Design the domed cap that closes each end of a compressor's air tank. There are two in each product, so 40,000 are needed a year.

The tank's wall is a rolled steel cylinder, 240 mm outside and 2.5 mm thick. The cap goes over it and is welded round its rim. It must guide a slightly uneven cylinder in, and stop it 10 mm inside the rim without a gauge. The pressure is 9.5 bar at most, with condensed water inside. Each cap should add at least 2 L and reach no more than 115 mm beyond its rim. On the rear cap, a lifting loop of 7 mm rod is welded to the upper shoulder, 52 mm either side of the middle. The largest press available is 160 tonnes.

A flat cover would bend under 9.5 bar, so the cap is a torispherical dome, deep-drawn from 2.5 mm mild steel P235S and trimmed.

Inside, the crown radius is 197.5 mm and the knuckle 33.5 mm. The usual shape factor for these is 1.36, which gives 0.95 x 197.5 x 1.36 / (2 x 2.5) = 51 MPa. The generous knuckle also helps the draw. The drawing force is at most about pi x 240 x 2.5 x 510 = 960 kN, or 98 tonnes, within the press.

The skirt flares 5 degrees. At the rim it is 241.7 mm across inside, so the cylinder enters with almost 0.9 mm a side. It narrows to 240 mm at 10 mm depth and stops the cylinder there. The flare thus does the work of a separate step. The cap is 82 mm high and adds 2.2 L.

CAD program (CadQuery, mm):

```python
"""Tank end."""

from math import atan2, cos, degrees, radians, sin, sqrt, tan
import cadquery as cq

TANK_R = 120
TANK_T = 2.5
LAP = 10
SKIRT, KNUCKLE_R, CROWN_R, FLARE = 22, 36, 200, 5  # an end's flared skirt leads the shell in, presses it round and stops it at LAP
KNUCKLE_AT = TANK_R - (KNUCKLE_R - TANK_T) / cos(radians(FLARE)) - (SKIRT - LAP) * tan(radians(FLARE))


def rim_r(inset=0):
    return KNUCKLE_AT + (KNUCKLE_R - inset) / cos(radians(FLARE)) + SKIRT * tan(radians(FLARE))


def arc_point(center, radius, angle):
    return center[0] + radius * cos(radians(angle)), center[1] + radius * sin(radians(angle))


def dome(inset=0):
    """The solid of a torispherical end, from its rim at z = 0."""
    knuckle, crown = KNUCKLE_R - inset, CROWN_R - inset
    drop = sqrt((crown - knuckle) ** 2 - KNUCKLE_AT**2)
    sweep_angle = degrees(atan2(drop, KNUCKLE_AT))
    bend, top = (KNUCKLE_AT, SKIRT), (0, SKIRT - drop)
    return (
        cq.Workplane("XZ")
        .lineTo(rim_r(inset), 0)
        .lineTo(*arc_point(bend, knuckle, FLARE))
        .threePointArc(
            arc_point(bend, knuckle, (FLARE + sweep_angle) / 2),
            arc_point(bend, knuckle, sweep_angle),
        )
        .threePointArc(
            arc_point(top, crown, (sweep_angle + 90) / 2),
            (0, SKIRT - drop + crown),
        )
        .close()
        .revolve(360, (0, 0), (0, 1))
    )


result = dome().cut(dome(TANK_T))
```
